For the head of a toy robot that often lands on it, design the upper half. 100,000 a year.

- Datum: the centre of the head, x to the left, y to the rear, z up.
- The lower half is a ball of 19.2 mm radius, cut off at z = 0. Outside, the two should read as one ball.
- At the face, a slit just under 4 mm high stays open between them, closing toward the back. A band of the lower half stands behind it, up to z = 4.8 and 16.7 mm radius.
- Hinge on the lower half: a 2 mm pin along x at y = 23, z = 0, free over 1.8 mm between two lugs.
- Sockets on the lower half: at x = ±15.2, y = 0, for 2 mm pins, 2.8 mm deep, with crush ribs.
- A child fits it by hand, without tools.
- Height above the centre: at most 45 mm.

The shape starts as a half ball of 19.2 mm radius with a 1.6 mm wall, which just clears the band inside. Its rim slopes up from the back to nearly 4 mm at the face and leaves the slit.

A 1.6 mm thick fin runs over the top and down the back, where it carries the hinge. It fits between the lugs with 0.1 mm on each side and stands about 29 mm above the centre. At its end a 5.4 mm boss has a 2.05 mm seat, open downward through a 1.4 mm throat. A slit beyond the seat lets the boss spring open by the 0.6 mm that the pin needs.

So the child clips on the back and then presses down the front. Two 2 mm pegs, on posts that reach up to the dome, crush the ribs in their sockets and hold the head shut.

ABS is tough and springs enough for the clip. The mould parts through the fin and the hinge, and a slide from below forms the hollow.

The part in OpenSCAD (millimetres):

```openscad
// Crown.

$fn = 96;
eps = 0.01;

HEAD_WALL = 1.6;
DRAFT = 0.8;
SHAFT = 2.0;
PEG_LENGTH = 2.8;

HEAD_R = 19.2;
VISOR_GAP = 3.8;
FIN = [[-9.5, 15], [-0.8, 29.4, 2], [11, 25, 16], [19, 9, 8], [23.5, 2], [18.9, 1], [12, 10]];
FIN_THICK = 1.6;
HINGE_Y = 23;
HINGE_D = 5.4;
HEAD_PEG_X = 15.2;
HEAD_PEG = 2.0;

function polar(radius, degrees, about = [0, 0]) = about + radius * [cos(degrees), sin(degrees)];

function bearing(a, b) = atan2(b[1] - a[1], b[0] - a[0]);

// The points that replace corner p, between a and b: an arc if p has a radius.
function bend(a, p, b, steps = 16) =
    let (
        point = [p[0], p[1]],
        radius = len(p) > 2 ? p[2] : 0,
        way = bearing(a, p),
        turn = (bearing(p, b) - way + 540) % 360 - 180,
        side = sign(turn),
        start = polar(-radius * tan(abs(turn) / 2), way, point),
        centre = polar(radius, way + 90 * side, start)
    )
    radius == 0 ? [point]
    : [for (i = [0:steps]) polar(radius, way - 90 * side + turn * i / steps, centre)];

// A closed outline through the corners, with their radii.
function contour(corners) =
    let (n = len(corners))
    [for (k = [0:n - 1]) each bend(corners[(k + n - 1) % n], corners[k], corners[(k + 1) % n])];

// A (y, z) outline extruded along X, centred on the middle plane.
module along_x(width) {
    rotate([90, 0, 90])
        linear_extrude(height = width, center = true)
            children();
}

// A seat that a round part clicks into from below.
module cradle(diameter, mouth) {
    throat = -diameter / 2;
    circle(d = diameter);
    polygon([
        [mouth / 2, 0],
        [mouth / 2, throat],
        polar(12, -70, [mouth / 2, throat]),
        polar(12, -110, [-mouth / 2, throat]),
        [-mouth / 2, throat],
        [-mouth / 2, 0]
    ]);
}

module head_ball(wall = 0) {
    sphere(r = HEAD_R - wall, $fn = 128);
}

// All that lies below the crown's rim, which rises toward the face.
module under_visor() {
    slope = (VISOR_GAP - 0.3) / (2 * HEAD_R);
    along_x(50)
        polygon([
            [-20, VISOR_GAP + 1.5 * slope],
            [HEAD_R + 0.5, 0.3 - 0.5 * slope],
            [HEAD_R + 0.5, -30],
            [-20, -30]
        ]);
}

module head_peg() {
    rotate_extrude()
        polygon(contour([[0, eps], [HEAD_PEG / 2, eps], [HEAD_PEG / 2, -PEG_LENGTH, 0.3], [0, -PEG_LENGTH]]));
}

difference() {
    union() {
        difference() {
            union() {
                head_ball();
                along_x(FIN_THICK) polygon(contour(FIN));
            }
            under_visor();
            head_ball(HEAD_WALL);
        }
        for (x = [-HEAD_PEG_X, HEAD_PEG_X]) {
            intersection() {
                translate([x, 0, 0])
                    cylinder(h = 15, r1 = HEAD_PEG / 2 + 0.4, r2 = HEAD_PEG / 2 + 0.4 + 15 * tan(DRAFT));
                head_ball(HEAD_WALL / 2);
            }
            translate([x, 0, 0]) head_peg();
        }
        along_x(FIN_THICK) translate([HINGE_Y, 0]) circle(d = HINGE_D);
    }
    along_x(2)
        translate([HINGE_Y, 0]) {
            cradle(SHAFT + 0.05, SHAFT - 0.6);
            // the slit that lets the clip spring
            rotate(118)
                translate([0, -0.5])
                    offset(r = 0.45) offset(delta = -0.45) square([6.5, 1]);
        }
}
```
